- Passes clamping force and thrust to the inner ring of a bearing on a drive screw.
- Two are used, one on each side of a bearing pair, so 6,000 a year.
- Journal: 10 mm, 0.01 mm under size.
- One fills the 5 mm between a 12 mm shoulder of the screw and the inner ring. The other fills 5 mm between ring and locknut.
- The inner ring needs a flat face out to 12.5 mm across. The ring itself is 13.8 mm across.
- One collar turns inside a soft ring whose bore can close to 12.9 mm. They must not touch.
- Thrust 341 N either way, at up to 4,200 rpm.

Two flat, parallel faces matter here; the rest is clearance. I turn the collar from free-cutting bar, part it off and face the second side in another chucking.

The outside is 12.7 mm. With an edge break of only 0.1 mm that leaves the full 12.5 mm face for the bearing, and still 0.1 mm a side inside the soft ring at its tightest. A usual 0.5 mm chamfer would cut the face down to 11.7 mm.

The bore is 10.02 mm, so it slips over the journal by hand, with a 0.3 mm lead-in at both ends. The smallest contact, on the screw's shoulder from 10.6 to 12 mm, is 25 mm² at most, so 341 N presses with 14 MPa or somewhat more. That leaves most of a soft steel's strength for the clamping force. Both ends are alike, so it can't be fitted the wrong way round.

The part in build123d (millimetres):

```python
"""Collar. Bears on an inner ring"""

from build123d import *

COLLAR_D, COLLAR_BORE, COLLAR_L = 12.7, 10.02, 5  # runs clear inside the soft ring, whose bore can close to 12.9
COLLAR_EDGE, COLLAR_ENTRY = 0.1, 0.3  # the outer edge leaves the 12.5 face that the inner ring needs; lead-in of the bore

with BuildPart() as collar:
    with BuildSketch():
        Circle(COLLAR_D / 2)
        Circle(COLLAR_BORE / 2, mode=Mode.SUBTRACT)
    extrude(amount=COLLAR_L)
    chamfer(collar.edges().filter_by(GeomType.CIRCLE).group_by(SortBy.RADIUS)[0], COLLAR_ENTRY)
    chamfer(collar.edges().filter_by(GeomType.CIRCLE).group_by(SortBy.RADIUS)[-1], COLLAR_EDGE)

result = collar.part
```
